A belt drive in a robot's forearm has an intermediate shaft, whose bearings need a housing that slides to tension the belt. Datum: shaft axis, frame floor z = 0, sliding along x.

- The floor has a slot 32.2 wide and 8 deep, 4 mm longer than wide. Two M4 screws come up through slots at y = ±24 and lock the housing.
- The shaft goes in from below with two 6000 bearings (10 x 26 x 8) and a 3 mm spacer between. They rest on the slot's floor, from z = -8 to 11.
- The shaft's collar, 22.4 across, begins at z = 12. The belt begins at z = 13.5.
- Belt pull: 350 N at z = 21 and 82 N the other way at z = 36.5.
- The pocket around it is 54 along x and 62 across.

The screws must not distort the bearings' bore. 300 a year.

The belts pull well above the bearings, so the housing must sit firmly and low. Its round body, 32 mm across, drops into the slot and is guided there with 0.2 mm of play. Two ears, 6 mm thick, rest on the frame's floor and take the M4 threads.

Only the ears may touch. The foot ends 0.3 mm above the slot's floor, and the bore's shoulder lies 0.2 mm above the stack, which makes the bore 18.9 mm deep from the foot. Otherwise the screws would pull against the foot or the bearings and bend the bore.

The bore is 26 mm, which leaves a 3 mm wall. A lip, 1.3 mm thick and open to 23 mm, keeps the bearings from rising; the frame's floor closes them in from below. The lip ends at z = 12.5, so the collar turns just inside it with 0.3 mm all round, and the belt clears it by 1 mm.

It is milled from 6061-T6 plate. The bore is cut in the same set-up as the ears' seating face, which keeps the shaft square.

The part in FreeCAD (millimetres):

```python
"""Intermediate housing. The shaft goes in from below with its bearings on; the frame's floor shuts them in.

Here z = 0 is the slot's floor, 8 mm below the frame's floor.
"""

import FreeCAD as App
import Part
from FreeCAD import Vector

LEAD_IN = 0.5
BEARING_D, BEARING_WIDE = 26, 8
BEARING_GAP, HOUSING_D, HOUSING_LIP, HOUSING_LIP_D, HOUSING_SUNK, HOUSING_EAR = 3, 32, 1.5, 23, 8, 6
HOUSING_SCREW_Y = 24
HOUSING_EAR_R = 6
HOUSING_RELIEF, BEARING_FLOAT = 0.3, 0.2  # under the housing's foot and over its bearings, so that it seats on its ears alone
BEARING_STACK = 2 * BEARING_WIDE + BEARING_GAP


def under(z, points=((0, 0),)):
    """Places for holes that go up from the height z."""
    return [Vector(x, y, z) for x, y in points]


def bore(shape, places, d, depth, lead_in=0):
    for place in places:
        shape = shape.cut(Part.makeCylinder(d / 2, depth, place))
        if lead_in:
            shape = shape.cut(Part.makeCone(d / 2 + lead_in, d / 2, lead_in, place))
    return shape


HOUSING_SCREWS = [(0, j * HOUSING_SCREW_Y) for j in (-1, 1)]


def housing_ears():
    width, length = HOUSING_D + 3, 2 * (HOUSING_SCREW_Y + HOUSING_EAR_R)
    plate = Part.makeBox(width, length, HOUSING_EAR, Vector(-width / 2, -length / 2, HOUSING_SUNK))
    corners = [e for e in plate.Edges if e.BoundBox.ZLength > HOUSING_EAR / 2]
    return plate.makeFillet(HOUSING_EAR_R, corners)


housing = Part.makeCylinder(HOUSING_D / 2, BEARING_STACK + HOUSING_LIP - HOUSING_RELIEF, Vector(0, 0, HOUSING_RELIEF))
housing = housing.fuse(housing_ears()).removeSplitter()
housing = bore(housing, under(HOUSING_SUNK, HOUSING_SCREWS), 4, HOUSING_EAR)
housing = bore(housing, under(HOUSING_RELIEF), BEARING_D, BEARING_STACK + BEARING_FLOAT - HOUSING_RELIEF, LEAD_IN)
housing = bore(housing, under(0), HOUSING_LIP_D, BEARING_STACK + HOUSING_LIP)

result = housing.removeSplitter()
Part.show(result)
```
